Each port of a high-vacuum cross needs an ISO-K 160 flange, 180 mm across and 12 mm thick, permanently joined to a tube 152.4 mm outside and 148.2 mm inside that can be cut to any length. From the sealing face as datum, it takes a centering ring in a recess 153 mm across and 4.5 mm deep, and a 158 x 5.3 mm O-ring on a face of Ra 0.8 µm. M10 claws hook 2 mm into the back between 165 and 175 mm diameter, and a 5 mm wire ring, 185 mm over the wire, sits in the rim 6 mm from the face. Air pressure pushes the flange onto the tube with up to 2.1 kN; hung equipment adds 500 N along the axis and 56 N m of bending. No gas may be trapped at the joint, which bakes at 150 °C. Yearly need: 1,200.

Every working surface is round, so the flange is turned from 304L hollow bar, which welds well and bakes uncoated. The sealing face and recess are cut last, in one chucking, so no jaw marks them.

The joint must not trap gas, so it gets a single weld on the vacuum side. The tube enters a 152.9 mm socket from the back and stops 6 mm behind the face. Below the 4.5 mm recess this leaves a 1.5 mm lip, flush with the tube's bore and thin enough to fuse with its end. Air load, hung load and bending together put up to 8.5 N/mm on the lip, at most 2.35 mm from its root: 6 x 8.5 x 2.35 / 1.5² = 53 MPa, against a yield of about 170 MPa cold and 130 MPa at the 150 °C bake.

The recess is cut to 153.2 mm to allow for weld shrinkage. The claw groove spans 160 to 175 mm, leaving a 2.5 mm outer wall to hold the claws. A 2.5 mm radius groove midway along the rim takes half the wire, and about 2.2 mm of steel separates the two grooves.

CAD program (build123d, mm):

```python
"""Flange. Weld flange, with its sealing face on z = 0."""

from build123d import *

TUBE_D = 152.4
WALL = 2.1  # stock size for 0.083 inch
BORE_D = TUBE_D - 2 * WALL
FLANGE_D, FLANGE_T = 180, 12
RECESS_D, RECESS_DEPTH = 153.2, 4.5  # for an ISO 160 centering ring: 153, and 0.2 for weld shrinkage
CLAW_INNER_D, CLAW_OUTER_D, CLAW_DEPTH = 160, 175, 2
RIM_GROOVE_R = 2.5  # root 175, for the 5 mm wire ring of an ISO-F 160 bolt collar
RIM_GROOVE_Z = FLANGE_T / 2
SOCKET_D, FACE_TO_TUBE = 152.9, 6  # the tube stops against a thin weld lip
SOCKET_DEPTH = FLANGE_T - FACE_TO_TUBE
RIM_CHAMFER, BORE_CHAMFER, CLAW_CHAMFER = 0.5, 0.3, 0.2

with BuildPart() as flange:
    with BuildSketch():
        Circle(FLANGE_D / 2)
    extrude(amount=FLANGE_T)
    chamfer(flange.edges().filter_by(GeomType.CIRCLE), RIM_CHAMFER)
    # Centering recess
    with BuildSketch():
        Circle(RECESS_D / 2)
    extrude(amount=RECESS_DEPTH, mode=Mode.SUBTRACT)
    # Tube socket, and the weld lip flush with the tube's bore
    with Locations((0, 0, FLANGE_T)):
        CounterBoreHole(BORE_D / 2, SOCKET_D / 2, SOCKET_DEPTH)
    front, *_, back = flange.faces().filter_by(Plane.XY).sort_by(Axis.Z)
    chamfer([face.inner_wires()[0].edge() for face in (front, back)], BORE_CHAMFER)
    # Claw groove
    with BuildSketch(Plane.XY.offset(FLANGE_T)):
        Circle(CLAW_OUTER_D / 2)
        Circle(CLAW_INNER_D / 2, mode=Mode.SUBTRACT)
    extrude(amount=-CLAW_DEPTH, mode=Mode.SUBTRACT)
    chamfer(flange.edges(Select.LAST).group_by(Axis.Z)[-1], CLAW_CHAMFER)
    # Rim groove
    with Locations((0, 0, RIM_GROOVE_Z)):
        Torus(FLANGE_D / 2, RIM_GROOVE_R, mode=Mode.SUBTRACT)

result = flange.part
```
